This cap is what the finger touches on a wall intercom: four to a panel, 160,000 a year, all alike. It sits on a push switch and moves in and out through a window in the panel.

Heights are from the panel's front face, on the switch axis:

- Window: 17.6 x 10.9 mm at the front, 17.5 x 10.8 mm at the back, 2.2 mm lower.
- Switch stem: 2.8 mm square, its end 5.7 mm above the face, moving down 2.5 mm.
- Switch body: 7 mm square, its top 3.2 mm below the face.

The cap must not touch the switch body or bind in the window, and the finger must still find it above the panel when it is fully down. It may stand 11 mm above the face at most. Expect a hard push of 60 N, and indoor use only. It is fitted by hand, with no loose fastener. Our tools open straight.

At 160,000 a year, a single moulded ABS piece that grips the stem by itself is the cheapest to fit. The outside tapers from 16.7 x 10.1 mm at the foot to 16 x 8.6 mm, which gives draft and leaves about 0.4 mm a side at the back of the window. The price is a gap that widens toward the front as the key goes down.

The face is dished to centre the finger, 0.4 mm below its rounded long edges. Fully pressed, the middle of the dish is still 4.4 mm above the panel.

The cap is hollow with 1 mm walls, so its skirt passes round the switch body. A central socket, 5.5 mm deep, takes the stem. Its walls are 0.15 mm loose across the stem at the mouth, which draft narrows to about 0.03 mm at the floor; four ribs are 0.2 mm tight and crush on assembly. The mouth is chamfered to lead the stem in.

The push goes through the socket floor, 1.2 mm thick under the dish. In shear round the stem, 60 N over 13.4 mm² is 4.5 MPa.

The model, in FreeCAD:

```python
"""Key cap. z = 0 is its foot, 3 mm below the panel's front face while the key is up; z points out of the panel."""

import math

import FreeCAD as App
import Part
from FreeCAD import Vector

boss_draft = 0.6
cap_base = (16.7, 10.1)
cap_top = (16, 8.6)
cap_h = 10.5
cap_r = 0.5
dish_r, dish_depth = 18, 0.6
cap_wall, cap_roof, socket_wall, socket_depth = 1, 1.8, 1.05, 5.5
grip, socket_play = 0.2, 0.15  # across a socket: its crush ribs are this tight, its walls this loose at the mouth
lead_in = 0.5  # chamfer on the socket's mouth
stem = 2.8


def rectangle(length, width, z):
    """A rectangular wire centred on the z axis."""
    x, y = length / 2, width / 2
    return Part.makePolygon(
        [Vector(-x, -y, z), Vector(x, -y, z), Vector(x, y, z), Vector(-x, y, z), Vector(-x, -y, z)]
    )


def tapered_square(size, height, draft):
    """A square block on z = 0 that narrows upwards by the draft angle on each side."""
    end = size - 2 * height * math.tan(math.radians(draft))
    return Part.makeLoft([rectangle(size, size, 0), rectangle(end, end, height)], True, True)


def ribbed_socket(size, depth):
    """A socket for a square stem of that size, mouth at z = 0. Sharp ribs line it like a straight knurl, and crush as the stem goes in."""
    mouth = size + socket_play
    crest = (size - grip) / 2
    socket = tapered_square(mouth, depth, boss_draft)
    outline = Part.makePolygon(
        [Vector(crest, 0, 0), Vector(crest + 0.5, -0.3, 0), Vector(crest + 0.5, 0.3, 0), Vector(crest, 0, 0)]
    )
    rib = Part.Face(outline).extrude(Vector(0, 0, depth))
    for i in range(4):
        socket = socket.cut(rib.rotated(Vector(0, 0, 0), Vector(0, 0, 1), 90 * i))
    lead = tapered_square(mouth + 2 * lead_in, 2.5 * lead_in, 30)
    return socket.fuse(lead)  # leads the stem in, and on over the ribs


def cap_outside():
    """A tapered key with a dished face."""
    dish = Part.makeCylinder(
        dish_r,
        2 * cap_base[0],
        Vector(-cap_base[0], 0, cap_h - dish_depth + dish_r),
        Vector(1, 0, 0),
    )
    cap = Part.makeLoft([rectangle(*cap_base, 0), rectangle(*cap_top, cap_h)], True, True).cut(dish)
    return cap.makeFillet(cap_r, [e for e in cap.Edges if e.CenterOfMass.z > 0.01])


def inside_section(z):
    """The rounded outline of the hollow at height z."""
    size = [b + (t - b) * z / cap_h - 2 * cap_wall for b, t in zip(cap_base, cap_top)]
    r = 0.5
    x, y = size[0] / 2 - r, size[1] / 2 - r
    arcs = [
        Part.makeCircle(r, Vector(cx, cy, z), Vector(0, 0, 1), 90 * i, 90 * (i + 1))
        for i, (cx, cy) in enumerate([(x, y), (-x, y), (-x, -y), (x, -y)])
    ]
    edges = []
    for i, arc in enumerate(arcs):
        following = arcs[(i + 1) % 4]
        edges += [arc, Part.makeLine(arc.Vertexes[-1].Point, following.Vertexes[0].Point)]
    return Part.Wire(edges)


roof_z = cap_h - cap_roof
socket = ribbed_socket(stem, socket_depth)
hollow = Part.makeLoft([inside_section(0), inside_section(roof_z)], True, True)

# socket for the stem
boss = (
    tapered_square(stem + 2 * socket_wall, socket_depth, boss_draft)
    .rotated(Vector(0, 0, 0), Vector(1, 0, 0), 180)
    .translated(Vector(0, 0, roof_z))
)

cap = cap_outside().cut(hollow).fuse(boss)
cap = cap.makeFillet(0.25, [e for e in cap.Edges if abs(e.CenterOfMass.z - roof_z) < 0.01])
result = cap.cut(socket.translated(Vector(0, 0, roof_z - socket_depth)))
Part.show(result)
```
